- Closes the wiring room of a plug on lighting trunking and carries its latch. The electrician removes it to wire the plug.
- Heights are from the outlet's face, lengths from the plug's square end.
- The base has a 1.1 mm tongue, top at 21.2 mm, under a seal 2.4 mm thick that wants 25% squeeze. Its screw lands are 19.7 mm up, at 64 mm, 13.4 mm either side of centre; 2.9 mm tapping screws come up through them and reach 8.1 mm beyond. Two barbs at the square end, 16.8 mm either side, catch at 6.7 mm. From 85.8 to 89 mm the seal arches over the base's cable entry, which has a radius of 8.7 mm there about an axis 19.9 mm up.
- The latch rocks 6° about an axis 23.4 mm up, at 20.5 mm. Its two 3.4 mm legs are 34.8 mm apart, and each pulls with up to 170 N toward the outlet. A 7 mm coil spring stands at 7 mm.
- Four 4.6 mm lenses of clear polycarbonate sit at 24.3 and 33 mm, 5.8 mm either side.
- The outlet's face stands 3 mm proud. It is 54 mm wide up to 35 mm, then 48 mm.
- IP55, glow wire 650 °C, 100,000 a year.

Polycarbonate V0 welds to the clear lenses, and at this volume it is injection moulded, with 1.8 mm walls and 1° of draft on the flanks.

The latch sits in a recess outside the seal. Two slots in the recess's floor let the legs through. Each slot ends in a 3 mm round pivot, backed by the floor, so 170 N doesn't hang on a free pin. The floor buries the pivot's front half, so the leg bears on the rear 1.5 mm: about 170 / (1.5 × 3.4) = 33 MPa, a little over half of polycarbonate's yield of some 60 MPa. A sprung pawl beside each slot keeps the latch on its pivots when the cover is off, and a low fence locates the coil spring.

A rib follows the base's tongue and leaves 1.8 mm for the 2.4 mm seal. The screw bosses land on the base, so the screws can't overpress it.

Two lugs in the square end hook under the barbs and save two screws. Their windows need the mould's only slide. A shallow label field lies on one flank.

The part in CadQuery (millimetres):

```python
"""Cover. Z starts at the skirt's edge, 1.6 mm below the outlet's face; X starts at the square end."""

from math import atan2, cos, degrees, hypot, radians, sin, tan
import cadquery as cq

DRAFT, FINE_DRAFT, SHUT_DRAFT = 1, 0.6, 3
WALL, RIB, SEAM = 1.8, 1.6, 0.2
WIDTH, WIDEST_X, END_WIDTH, FLANK_R, EDGE_R, SKIRT_END = 60, 24.5, 59, 80, 2, 48.8
TAIL_R = (WIDEST_X**2 + ((WIDTH - END_WIDTH) / 2) ** 2) / (WIDTH - END_WIDTH)
DOME_X, DOME_TOP, DOME_R = 31, 37.3, 110
PANEL_X, PANEL_FOOT, PANEL_TOP, PANEL_R, PANEL_CROSS_R = 23, 32, 39.5, 105, 45
AXIS_Z, NECK_R, NECK_START, NECK_END = 21.5, 12.3, 50, 89
WINDOW_D, WINDOWS = 4.7, [(x, y) for x in (24.3, 33) for y in (-5.8, 5.8)]
SCOOP_Z, SCOOP_TOP, SCOOP_R, SCOOP_LEAN, SCOOP_DEPTH = 10, 20.5, 40, 1.2, 2.2
LABEL_X, LABEL_Z, LABEL_DEPTH, LABEL_DRAFT = (3, 22), 3.5, 0.2, 0.5
LUG_Y, LUG_WIDTH, LUG_PROUD, LUG_Z, LUG_WINDOW_TOP = 16.8, 3.2, 0.9, 8.3, 13
LUGS = (-LUG_Y, LUG_Y)
SEAT_Z, FLOOR_Z = 4, 6
FLANGE_X = (-1.2, 3)
FLANGE_WIDTH = 54
TUB_INSET = 2.4
RIM_Z = 22.8
LAND_Z = AXIS_Z - SEAM
BAY_X, BAY_WIDTH, BAY_R, SHOULDER_X = 13.2, 30.5, 3.3, 31  # sealed bay between the lock's legs
SCREWS = [(64, y) for y in (-13.4, 13.4)]
SCREW_ROOM = 8
BOSS_D, BOSS_TIE, PILOT_D, PILOT_DEPTH = 5.8, 3, 2.5, 8.7
SEAL = 2.4
SEAL_WIDTH = 3.2
SQUEEZE = 0.6
SEAL_RIB = (1.1, 2.3)
LEDGE_Z = RIM_Z + SEAL - SQUEEZE
ARCH_X = NECK_END - SEAL_WIDTH
PAD_SIDE_X, PAD_SIDE_Y, PAD_SIDE_R = -15.5, 22.7, 170
PAD_WAIST = 18
PAD_WAIST_R = 33
PAD_GAP = 0.2
PAD_CORNER_R = 1
RECESS_Z = LEDGE_Z + WALL
PIVOT_X = 20.5
PIVOT_Z = 25
PIVOT_D = 3
HUB_R = 8
LEG_Y = 17.4
LEG_THICK = 3.4
PAWL_X, PAWL_THICK, PAWL_ROOM, TOOTH = (4.2, PIVOT_X - HUB_R - 0.25), 1.1, 1, 0.8
SPRING_X = 7
SPRING_D = 7
FENCE = 1.2
THREAD_END = 102.5
ABOVE = PANEL_TOP + 1


def lean(height, angle=DRAFT):
    """How far a drafted wall leans over its height."""
    return height * tan(radians(angle))


def prism(plan, margin, z0, z1, angle):
    """The plan, true at z0, drawn up or down to z1; it narrows on the way by the draft angle."""
    start = plan(margin).moved(cq.Location((0, 0, z0)))
    end = plan(margin - lean(abs(z1 - z0), angle)).moved(cq.Location((0, 0, z1)))
    return cq.Workplane(obj=cq.Solid.makeLoft([start, end], True))


def slab(profile, width, y=0):
    """A side profile of (x, z) corners, given a width across."""
    return cq.Workplane("XZ", origin=(0, y, 0)).polyline(profile).close().extrude(width / 2, both=True)


def barrel(radius, x0, x1):
    """A cylinder on the gland's axis."""
    plane = cq.Plane((x0, 0, AXIS_Z), (0, 0, -1), (1, 0, 0))
    return cq.Workplane(plane).circle(radius).extrude(x1 - x0)


def flank(radius, side, inset=0, angle=DRAFT):
    """The drafted cone that bounds the shield on one side."""
    foot = radius - inset
    return cq.Solid.makeCone(
        foot, foot - lean(ABOVE, angle), ABOVE, cq.Vector(WIDEST_X, side * (WIDTH / 2 - radius), 0)
    )


def shield(inset=0):
    """The shield's drafted body; its tip would be lost in the neck, and is left off."""
    nose_end = NECK_END - 9
    tail = slab([(inset, 0), (WIDEST_X, 0), (WIDEST_X, ABOVE), (inset + lean(ABOVE), ABOVE)], 2 * WIDTH)
    nose = slab([(WIDEST_X, 0), (nose_end, 0), (nose_end, ABOVE), (WIDEST_X, ABOVE)], 2 * WIDTH)
    for side in (-1, 1):
        tail = tail.intersect(flank(TAIL_R, side, inset))
        nose = nose.intersect(flank(FLANK_R, side, inset))
    return tail.union(nose)


def dome(inset=0):
    return (
        cq.Workplane()
        .sphere(DOME_R - inset)
        .rotate((0, 0, 0), (0, 1, 0), 90)
        .translate((DOME_X, 0, DOME_TOP - DOME_R))
    )


def panel(inset=0):
    """The oval panel is a spindle that rises through the dome; the lock's pad carries it on."""
    radius = PANEL_R - inset
    x = radius * cos(radians(55))
    z = PANEL_CROSS_R - PANEL_R + radius * sin(radians(55))
    return (
        cq.Workplane("XZ", origin=(PANEL_X, 0, PANEL_TOP - PANEL_CROSS_R))
        .moveTo(-x, 0)
        .lineTo(-x, -z)
        .threePointArc((0, inset - PANEL_CROSS_R), (x, -z))
        .lineTo(x, 0)
        .close()
        .revolve(360, (0, 0, 0), (1, 0, 0))
    )


def recess_plan(margin=0):
    """The lock's recess, open at the square end."""
    x0, x1 = -8, PAD_WAIST + PAD_WAIST_R
    return (
        cq.Sketch()
        .push([((x0 + x1) / 2, 0)])
        .rect(x1 - x0, WIDTH)
        .push([(PAD_SIDE_X, PAD_SIDE_Y - PAD_SIDE_R)])
        .circle(PAD_SIDE_R + margin, mode="i")
        .push([(PAD_SIDE_X, PAD_SIDE_R - PAD_SIDE_Y)])
        .circle(PAD_SIDE_R + margin, mode="i")
        .push([(x1, 0)])
        .circle(PAD_WAIST_R - margin, mode="s")
        .reset()
        .vertices(">X")
        .fillet(PAD_CORNER_R + margin)
        .reset()
        .wires()
        .val()
    )


def rim_plan(margin=0):
    """The rim of the sealed chamber; it passes inside the screws."""
    # a slot from each screw out through the flank
    notches = [
        cq.Location((x + 3, y * 1.35, 0), (0, 0, 1), degrees(atan2(y * 0.35, 3))) for x, y in SCREWS
    ]
    notch_length = 2 * hypot(3, SCREWS[0][1] * 0.35)
    rim = (
        cq.Sketch()
        .push([((SHOULDER_X + NECK_END) / 2, 0)])
        .rect(NECK_END - SHOULDER_X, WIDTH)
        .push([(WIDEST_X, WIDTH / 2 - FLANK_R)])
        .circle(FLANK_R - TUB_INSET, mode="i")
        .push([(WIDEST_X, FLANK_R - WIDTH / 2)])
        .circle(FLANK_R - TUB_INSET, mode="i")
        # the sealed chamber starts as a narrow bay and widens at a shoulder
        .push([((BAY_X + NECK_START) / 2, 0)])
        .rect(NECK_START - BAY_X, BAY_WIDTH)
        .push([((NECK_START + NECK_END) / 2, 0)])
        .rect(NECK_END - NECK_START, 2 * (NECK_R - TUB_INSET))
        .push(notches)
        .slot(notch_length, SCREW_ROOM, mode="s")
        .reset()
        .clean()
        .vertices("<X")
        .fillet(BAY_R)
        .reset()
        .wires()
        .val()
    )
    return rim.offset2D(margin)[0] if margin else rim


def hull(inset=0):
    """The cover's skin, or the room that far inside it."""
    body = shield(inset).intersect(dome(inset))
    if not inset:
        # the top's edge and the two square corners, without the smooth seams at the widest point
        body = (
            body.edges()
            .filter(
                lambda e: e.Center().z > 1
                and e.Center().x < NECK_END - 10
                and abs(e.Center().x - WIDEST_X) > 0.1
            )
            .fillet(EDGE_R)
        )
    x0, foot = PAD_WAIST - 2, PANEL_FOOT - inset
    raised = panel(inset).intersect(slab([(x0, foot), (NECK_END, foot), (NECK_END, ABOVE), (x0, ABOVE)], WIDTH))
    return body.union(raised).union(barrel(NECK_R - inset, NECK_START, NECK_END + inset))


def make_scoop():
    """Finger room under the pad's lip, with an arched step."""
    deep = slab(
        [(-5, SCOOP_Z), (SCOOP_DEPTH - lean(RECESS_Z - SCOOP_Z), SCOOP_Z), (SCOOP_DEPTH, RECESS_Z), (-5, RECESS_Z)],
        WIDTH,
    )
    arch = cq.Workplane("YZ").center(0, SCOOP_TOP - SCOOP_R).circle(SCOOP_R).extrude(6, both=True)
    foot, top = lean(SCOOP_Z), SCOOP_TOP + SEAM
    shallow = slab([(-1, SCOOP_Z), (foot, SCOOP_Z), (SCOOP_LEAN, top), (-1, top)], WIDTH)
    return deep.cut(arch).union(shallow).intersect(prism(recess_plan, PAD_GAP, RECESS_Z, 0, FINE_DRAFT))


def make_room():
    inner_end = SCOOP_DEPTH + WALL
    # rib that presses the housing seal over the base's tongue, up to the arch
    rib_end = ARCH_X + SEAM
    ledge = (
        prism(rim_plan, -SEAL_RIB[0], LEDGE_Z, ABOVE, -FINE_DRAFT)
        .cut(prism(rim_plan, -SEAL_RIB[1], LEDGE_Z, ABOVE, FINE_DRAFT))
        .cut(
            slab(
                [
                    (rib_end, LEDGE_Z),
                    (2 * THREAD_END, LEDGE_Z),
                    (2 * THREAD_END, ABOVE),
                    (rib_end + lean(ABOVE - LEDGE_Z, FINE_DRAFT), ABOVE),
                ],
                2 * WIDTH,
            )
        )
    )
    room = hull(WALL).cut(ledge)
    # screw bosses, tied to the flanks
    height = ABOVE - AXIS_Z
    half, half_top = BOSS_TIE / 2, BOSS_TIE / 2 + lean(height, FINE_DRAFT)
    for x, y in SCREWS:
        tie = (
            cq.Workplane(cq.Plane((x, y, AXIS_Z), (-y * 0.35, 3, 0), (3, y * 0.35, 0)))
            .polyline([(-half, 0), (half, 0), (half_top, height), (-half_top, height)])
            .close()
            .extrude(2 * hypot(3, y * 0.35))
        )
        boss = cq.Solid.makeCone(BOSS_D / 2, BOSS_D / 2 + 0.15, 12, cq.Vector(x, y, AXIS_Z))
        room = room.cut(tie).cut(boss)
    # walls behind the lock's recess and the scoop
    room = room.cut(prism(recess_plan, PAD_GAP + RIB, LEDGE_Z, ABOVE, -FINE_DRAFT))
    backing = slab(
        [(0, LUG_Z), (WALL, LUG_Z), (inner_end - 0.3, LUG_WINDOW_TOP - 1), (inner_end, LEDGE_Z), (0, LEDGE_Z)],
        WIDTH,
    )
    return room.cut(backing.intersect(prism(recess_plan, PAD_GAP + RIB, LEDGE_Z, 0, FINE_DRAFT)))


def lug_windows():
    profile = [(-5, LUG_Z), (5, LUG_Z), (5, LUG_WINDOW_TOP - 1), (-5, LUG_WINDOW_TOP + 1)]
    return [slab(profile, LUG_WIDTH, y) for y in LUGS]


def skirt_gaps():
    """Where the cover has no skirt: from SKIRT_END on toward the neck, and over the base's flange."""
    behind = slab(
        [
            (SKIRT_END, AXIS_Z),
            (2 * THREAD_END, AXIS_Z),
            (2 * THREAD_END, -1),
            (SKIRT_END - lean(AXIS_Z + 1, SHUT_DRAFT), -1),
        ],
        3 * WIDTH,
    )
    height = FLOOR_Z + SEAM + 1
    spread = 2 * lean(height, SHUT_DRAFT)
    over_flange = (
        cq.Workplane(origin=((FLANGE_X[1] - WIDTH) / 2, 0, -1))
        .rect(FLANGE_X[1] + WIDTH + spread, FLANGE_WIDTH + 2 * SEAM + spread)
        .extrude(height, taper=SHUT_DRAFT)
    )
    return [behind, over_flange]


def make_cover():
    cover = hull().cut(make_room())
    for gap in skirt_gaps():
        cover = cover.cut(gap)
    cover = cover.cut(make_scoop()).cut(prism(recess_plan, PAD_GAP, RECESS_Z, ABOVE, -FINE_DRAFT))
    for window in lug_windows():
        cover = cover.cut(window)

    # lugs that the base's barbs catch
    for y in LUGS:
        lug = (
            cq.Workplane(cq.Plane(((WALL - LUG_PROUD) / 2, y, LUG_Z), (1, 0, 0), (0, 0, -1)))
            .rect(WALL + LUG_PROUD, LUG_WIDTH - 2 * SEAM)
            .extrude(LUG_Z - SEAT_Z - 1, taper=DRAFT)
        )
        cover = cover.union(lug)

    # slots for the lock's legs; each ends in a pivot, and has a pawl that snaps in behind the hub and keeps the lock captive
    (root, tip), edge = PAWL_X, LEG_Y - LEG_THICK / 2 - 0.15
    face = edge - TOOTH
    back = face - PAWL_THICK
    slot = [
        (root, back - PAWL_ROOM),
        (tip + PAWL_ROOM, back - PAWL_ROOM),
        (tip + PAWL_ROOM, face),
        (tip + 3, edge),
        (PIVOT_X, edge),
        (PIVOT_X, 2 * LEG_Y - edge),
        (root, 2 * LEG_Y - edge),
        (root, face),
        (tip - 1.8, face),
        (tip - 0.4, edge),
        (tip, edge),
        (tip, back),
        (root, back),
    ]
    for side in (-1, 1):
        cover = cover.cut(
            cq.Workplane(origin=(0, 0, LEDGE_Z)).polyline([(x, side * y) for x, y in slot]).close().extrude(WALL)
        )
        cover = cover.union(
            cq.Workplane("XZ", origin=(PIVOT_X, side * LEG_Y, PIVOT_Z))
            .circle(PIVOT_D / 2)
            .extrude((LEG_THICK + 0.8) / 2, both=True)
        )

    # fence behind the spring's foot
    fence_x = SPRING_X - 0.5
    fence = (
        cq.Workplane(origin=(SPRING_X, 0, RECESS_Z))
        .circle(SPRING_D / 2 + SEAM + FENCE)
        .circle(SPRING_D / 2 + SEAM)
        .extrude(FENCE)
        .cut(slab([(0, LEDGE_Z), (fence_x, LEDGE_Z), (fence_x, ABOVE), (0, ABOVE)], WIDTH))
    )
    cover = cover.union(fence)

    # the bosses' feet land on the base and set the seal's squeeze
    feet = cq.Workplane(origin=(0, 0, LAND_Z)).pushPoints(SCREWS).circle(BOSS_D / 2 - SEAM).extrude(SEAM)
    pilots = cq.Workplane(origin=(0, 0, LAND_Z)).pushPoints(SCREWS).circle(PILOT_D / 2).extrude(PILOT_DEPTH)
    cover = cover.union(feet).cut(pilots)

    windows = cq.Workplane(origin=(0, 0, PANEL_TOP)).pushPoints(WINDOWS).circle(WINDOW_D / 2).extrude(5, both=True)
    cover = cover.cut(windows)

    # lead-in for the seal's arch
    lead_x = ARCH_X - 1.5
    lead_in = (
        cq.Workplane(origin=((lead_x + THREAD_END) / 2, 0, AXIS_Z))
        .rect(THREAD_END - lead_x, 2 * (NECK_R - WALL + SQUEEZE))
        .extrude(2, taper=25)
    )
    cover = cover.cut(lead_in)

    # the label's field has less draft than the flank, and runs out toward the face
    x0, x1 = LABEL_X
    label = slab([(x0, LABEL_Z), (x1, LABEL_Z), (x1, ABOVE), (x0, ABOVE)], 4, WIDTH / 2)
    return cover.cut(label.cut(flank(TAIL_R, 1, LABEL_DEPTH, LABEL_DRAFT)))


result = make_cover()
```
